- Protects one sideways-looking infrared emitter on a toy quadcopter and lets its 940 nm beam out ahead. The emitter itself should not be seen.
- Datum: the front face of the emitter's flange, on its axis; distances outward in mm.
- Emitter: flange diameter 3.8; body diameter 2.9, reaching 4 forward.
- Housing wall: a 5.4 mm hole. Depending on the side, the wall's outer face lies at 5.4 or 8.1. The same part must serve both, and goes in from outside.
- Free space ahead: up to 15.
- Loads: handling, and knocks in a 1 m fall of a 149 g aircraft.
- 800,000 a year.

One shape has to suit two wall distances, so the hood is a plain barrel that can pass either wall. It is 10.6 mm long and stands out 5.2 mm on the near sides and 2.5 mm on the far ones.

Black polycarbonate that passes infrared hides the emitter and lets the beam through the closed front, which is 1 mm thick. It is also tough. Injection moulding forms the barrel in one pull, parted at its open mouth.

The outside tapers from 5.2 to 5.0 mm and slides into the 5.4 mm hole, with room for glue. The bore starts at 3.5 mm, smaller than the emitter's 3.8 mm flange, so the mouth stops against it and sets the depth. Farther in, the bore narrows but stays clear of the 2.9 mm body. The tip's edge is rounded to 0.3 mm.

The part in build123d (millimetres):

```python
"""Emitter hood. Along z, from the emitter's flange."""

from build123d import *

SKIN = 1.0  # thickness of the closed front
HOOD_D = 5.2
HOOD_TIP = 17.6
LED_R = 6


def outline(points, plane=Plane.XY):
    """A face through points (u, v); a third number rounds that corner."""
    with BuildSketch(plane) as sketch:
        with BuildLine():
            Polyline(*[p[:2] for p in points], close=True)
        make_face()
        for u, v, radius in (p for p in points if len(p) == 3):
            fillet(sketch.vertices().sort_by_distance((u, v, 0))[0], radius)
    return sketch.sketch


def turned(points, degrees=360):
    """A profile (r, z) revolved about z, evenly to both sides of +x."""
    with BuildPart() as body:
        revolve(outline(points, Plane.XZ).rotate(Axis.Z, -degrees / 2 if degrees < 360 else 0), Axis.Z, degrees)
    return body.part


length, r = HOOD_TIP - LED_R - 1, HOOD_D / 2
with BuildPart() as hood:
    add(turned([(r - 0.85, 0), (r, 0), (r - 0.1, length, 0.3), (0, length), (0, length - SKIN), (r - 1.08, length - SKIN), (r - 0.95, 0.3)]))

result = hood.part
```
